On each side of a laboratory tilt stage, the fixed front wall has a recess that shows a clamp screw which users shouldn't touch, and this part covers it flush with the stage's side. Measured back from the wall's front face, the recess runs from 0 to 14 mm, is 12 mm high and 2 mm deep, and has an M2 thread at 3 mm on its centre line; behind it a rib, whose end lies level with the recess floor and is about 11.5 mm high, runs on to 17 mm, and a moving platform begins at 18 mm. It carries no load, sits indoors, and 400 are needed a year.

This is a flat cover with no load, so it is laser-cut from 2 mm 5052 sheet, as thick as the recess is deep, and then drilled and countersunk in a jig.

The main part is 14 mm long and 11.7 mm high, which leaves 0.15 mm above and below in the recess. A tongue 9.6 mm high runs on over the rib's end to 16.7 mm. It stays within the rib's height and stops 1.3 mm short of the moving platform.

One countersunk M2 screw, 3 mm from the front edge, holds it with its head flush. The recess keeps the cap from turning, so a second screw isn't needed. The outline is symmetrical about its long centre line, so the same cap fits both sides.

The model, in CadQuery:

```python
"""Front cap."""

import cadquery as cq

CAP_T = 2
FRONT_ROW = 17.5
ROW_GAP = 1
RIB_FACE = FRONT_ROW - ROW_GAP / 2
WALL_T = 14
CAP_H = 12
CAP_TONGUE = 9.6
CAP_SCREW_Y = 3
CAP_PLAY = 0.15

tongue = cq.Workplane("XY").box(RIB_FACE - 2 * CAP_PLAY, CAP_TONGUE, CAP_T, centered=(False, True, False))

cap = (
    cq.Workplane("XY")
    .box(WALL_T, CAP_H - 2 * CAP_PLAY, CAP_T, centered=(False, True, False))
    .union(tongue)
    .faces(">Z")
    .workplane(origin=(CAP_SCREW_Y, 0, CAP_T))
    .cskHole(2.4, 4.4, 90)  # countersunk M2 hole
)

result = cap
```
